To change a worn tyre on a sales cart's wheel, one flange of the rim must come off. This part is that flange.

Measured from the wheel axis and the tyre's mid-plane, z outward:
- Aluminium drum: face at z = 27 with a 186 mm pilot standing out from it; six M4 threads on a 195 mm circle.
- Tyre: foam-filled, so without air pressure. Its bead sits on 203.2 mm diameter and, when free, stands 0.2 mm past the drum's face. Its side wall begins at 216.6 mm diameter.
- A removable cover, 202 mm across, has its back at z = 34. Nothing here may touch it, screw heads of 2.2 mm included.
- Sideways push of the tyre: 300 N, taken over one sixth of the circle.
- Indoor floors, wet cleaning.
- Two a cart, 100 a year.

With no air pressure to hold, a flat ring is enough: 3 mm 6061-T6, laser-cut and anodised, with no turning at all.

The outside is 216 mm. It covers the bead by 6.4 mm and stops just short of the side wall. Screwed flat onto the drum, the ring squeezes the bead by its 0.2 mm, which helps to keep the tyre from creeping. The 186.4 mm bore drops over the pilot with 0.2 mm of play a side, so the ring centres itself while the six screws go into their 4.5 mm holes.

Only the screws hold the ring against the 300 N, so between two of them it is a beam over 102 mm of arc. Clamped at both ends, it bears 300 N × 102 mm / 12 = 2.6 N m at a screw, where the hole leaves 10.3 mm of width, or 15.5 mm³: 165 MPa. The push also acts about 7 mm outside the screw circle, and twists the ring with 1.1 N m on each side of a screw, or about 35 MPa of shear. Together that is about 176 MPa, against a yield strength of 240 MPa, so 3 mm holds. More thickness is not needed and would use up the room under the cover: ring and screw heads end at z = 32.2, with 1.8 mm left.

The part in build123d (millimetres):

```python
"""Rim ring. z = 0 is its face on the drum, 27 mm outward from the tyre's mid-plane."""

import math
from functools import cache
from build123d import *

CLEAR = {3: 3.4, 4: 4.5, 5: 5.5, 6: 6.6, 8: 9}  # clearance holes
FLANGE_R = 108
RIM_RING_T = 3
RIM_RING_BORE = 93.2
LID_SCREW_R = 97.5
UP = (0, 0, 1)


def polar(r, count, start=0):
    return [(r * math.cos(a := math.radians(start + 360 * k / count)), r * math.sin(a)) for k in range(count)]


def flat(outline, thickness):
    """A piece cut from sheet."""
    with BuildPart() as part:
        extrude(outline, amount=thickness, dir=UP)
    return part.part


def annulus(r0, r1):
    with BuildSketch() as sketch:
        Circle(r1)
        if r0:
            Circle(r0, mode=Mode.SUBTRACT)
    return sketch.sketch.face()


def pierced(outline, holes, slots=()):
    """An outline with round holes (x, y, diameter) and slots along y (x, y, width, length)."""
    with BuildSketch() as sketch:
        add(outline)
        for x, y, d in holes:
            with Locations((x, y)):
                Circle(d / 2, mode=Mode.SUBTRACT)
        for x, y, wide, long in slots:
            with Locations((x, y)):
                SlotOverall(long, wide, rotation=90, mode=Mode.SUBTRACT)
    return sketch.sketch.face()


sized = lambda points, d: [(x, y, d) for x, y in points]
LID_SCREWS = polar(LID_SCREW_R, 6)


@cache
def make_rim_ring():  # the rim's outer flange, which comes off to change the tyre
    return flat(pierced(annulus(RIM_RING_BORE, FLANGE_R), sized(LID_SCREWS, CLEAR[4])), RIM_RING_T)


result = make_rim_ring()
```
